- A felt gear turns on this axle and wets the drive pinion of a linear axis with fluid grease. The axle must also feed the felt.
- Datum: the lower face of the plate from which it hangs, measured downward.
- Felt: bore 12, 20 long, just below the plate, up to about 420 rpm with hardly any load. It must not drop off.
- Plate: an M6 countersunk screw, set in thread sealant, enters the axle by 6.3.
- Grease comes from an M6 funnel nipple, thread 5.5 long, which must sit below the felt and face sideways into an open channel.
- Room: 17 around the centre, beside the pinion; the bed's floor is 63 down.
- 300 a year.

Free-cutting hexagon bar, 22 across flats, gives two things without extra work: a ledge on which the felt rests, and a flat face for the nipple. The upper part is turned to 11.9, which runs freely in the felt's 12 mm bore. It is 20.5 long, so the felt has 0.5 of end play under the plate.

A 5 mm gallery, 32 deep, runs down the middle to the nipple's port in the hexagon, 29.5 below the plate. A 3 mm cross hole at 10.5 opens on both sides at the middle of the felt.

The top of the gallery is tapped M6, 8 deep. The screw that holds the axle therefore also closes the gallery, and its tip stays above the outlets. A radius of 0.4 joins journal and hexagon. The hexagon is 18 long, which leaves steel all round the nipple's thread.

The part in FreeCAD (millimetres):

```python
"""Felt axle. The end that bears on its plate lies on z = 0, and the nipple's port faces +y."""

import math
import FreeCAD as App
import Part
from FreeCAD import Vector

LEAD_IN = 0.5  # chamfer on shaft ends and at the mouths of fits
CORE_D = {3: 2.5, 4: 3.3, 5: 4.2, 6: 5, 8: 6.8}
DRILL_POINT = 118
FELT_FACE = 20
FELT_BORE = 12
AXLE_AF, AXLE_CORNER_D, AXLE_HEX_L, AXLE_HEX_CHAMFER = 22, 25.5, 18, 2
AXLE_THREAD_DEEP, AXLE_GALLERY_DEEP = 8, 32
AXLE_ROOT_R, AXLE_END_PLAY, AXLE_PLAY = 0.4, 0.5, 0.1
GALLERY_THREAD_DEEP = 7.5
OUTLET_D = 3
AXLE_JOURNAL_L = FELT_FACE + AXLE_END_PLAY


def rim(shape, radius, z):
    """The round edges of that radius at that height."""
    return [e for e in shape.Edges if isinstance(e.Curve, Part.Circle)
            and abs(e.Curve.Radius - radius) + abs(e.Curve.Center.z - z) < 1e-3]


AXLE_L = AXLE_JOURNAL_L + AXLE_HEX_L
AXLE_OUTLET_DOWN, AXLE_PORT_DOWN = AXLE_JOURNAL_L - FELT_FACE / 2, AXLE_JOURNAL_L + AXLE_HEX_L / 2


def blind_hole(d, deep):
    """The room of a drilled hole below z = 0."""
    r = d / 2
    point = r / math.tan(math.radians(DRILL_POINT / 2))
    hole = Part.makeCylinder(r, deep, Vector(0, 0, -deep))
    return hole.fuse(Part.makeCone(0, r, point, Vector(0, 0, -deep - point)))


journal, flat = (FELT_BORE - AXLE_PLAY) / 2, AXLE_AF / 2
gallery = blind_hole(CORE_D[6], AXLE_GALLERY_DEEP)

axle = Part.makeCylinder(AXLE_CORNER_D / 2, AXLE_HEX_L, Vector(0, 0, -AXLE_L))
axle = axle.makeChamfer(AXLE_HEX_CHAMFER, [e for e in axle.Edges if isinstance(e.Curve, Part.Circle)])
corner = flat / math.cos(math.radians(30))
points = [Vector(corner * math.cos(math.radians(60 * i)), corner * math.sin(math.radians(60 * i)), 0) for i in range(6)]
hexagon = Part.Face(Part.makePolygon(points + points[:1]))
axle = axle.common(hexagon.extrude(Vector(0, 0, -AXLE_L)))
axle = axle.fuse(Part.makeCylinder(journal, AXLE_JOURNAL_L, Vector(0, 0, -AXLE_JOURNAL_L))).removeSplitter()
axle = axle.makeChamfer(LEAD_IN, rim(axle, journal, 0))
axle = axle.makeFillet(AXLE_ROOT_R, rim(axle, journal, -AXLE_JOURNAL_L))
axle = axle.cut(gallery)
# M6: the axle's screw also closes the gallery
axle = axle.cut(Part.makeCylinder(6 / 2, AXLE_THREAD_DEEP, Vector(0, 0, 0), Vector(0, 0, -1)))
# M6, for a nipple DIN 3405
mouth, inward = Vector(0, flat, -AXLE_PORT_DOWN), Vector(0, -1, 0)
port = Part.makeCylinder(CORE_D[6] / 2, flat, mouth, inward)
port = port.fuse(Part.makeCylinder(6 / 2, GALLERY_THREAD_DEEP, mouth, inward))
axle = axle.cut(port)
axle = axle.cut(Part.makeCylinder(OUTLET_D / 2, 2 * flat, Vector(0, flat, -AXLE_OUTLET_DOWN), inward))

result = axle
Part.show(result)
```
